Where a cable and an air hose enter the top of a moving arm, they must not chafe on steel.
- Opening: 60 mm square with 5 mm corner radii, in a plate 12 mm thick.
- Lines: both 6 mm in diameter, 19 mm either side of the opening's centre and 10 mm off it toward the chain.
- The lines may already be in place, with connectors on their ends, when the part goes on.
- It has to grip the lines and stay in the opening without tools or glue, while the arm accelerates at 3 m/s² all day.
- It should keep dust out of the arm.
- Dry hall, some grease nearby but none on the part. 200 a year.

A soft block, pressed in, seals and holds without hardware. At 200 a year a mould isn't worth it, so the shape is kept flat and laser-cut from 8 mm EPDM sheet, which is thinner than the 12 mm plate.

The outline is 61.2 mm square with 5.6 mm corners, 0.6 mm over the opening on every side. That squeeze keeps it in place. The two holes are 5.4 mm for 6 mm lines, so they grip.

A 0.4 mm slit runs from each hole straight out to the nearest edge. The rubber opens there and goes on over a line whose connector would never pass the hole. Once the block is in the opening, the squeeze across the slits presses them shut.

CAD program (build123d, mm):

```python
"""Grommet. Slit to its edge, so that it goes on over cable and hose."""

import math
from build123d import *

CAP_HOLE, CAP_HOLE_R = 60, 5
GROMMET_T, GROMMET_SQUEEZE, GROMMET_GRIP, GROMMET_SLIT = 8, 1.2, 0.6, 0.4
SIGNAL_CABLE = 6
CABLE_X, GROMMET_Y = 19, 10
GROMMET_HOLES = [(s * CABLE_X, GROMMET_Y) for s in (-1, 1)]

with BuildPart() as grommet:
    with BuildSketch():
        RectangleRounded(CAP_HOLE + GROMMET_SQUEEZE, CAP_HOLE + GROMMET_SQUEEZE, CAP_HOLE_R + GROMMET_SQUEEZE / 2)
        with Locations(*GROMMET_HOLES):
            Circle((SIGNAL_CABLE - GROMMET_GRIP) / 2, mode=Mode.SUBTRACT)
        with Locations(*[(x + math.copysign(CAP_HOLE / 2, x), y) for x, y in GROMMET_HOLES]):
            Rectangle(CAP_HOLE, GROMMET_SLIT, mode=Mode.SUBTRACT)
    extrude(amount=GROMMET_T)

result = grommet.part
```
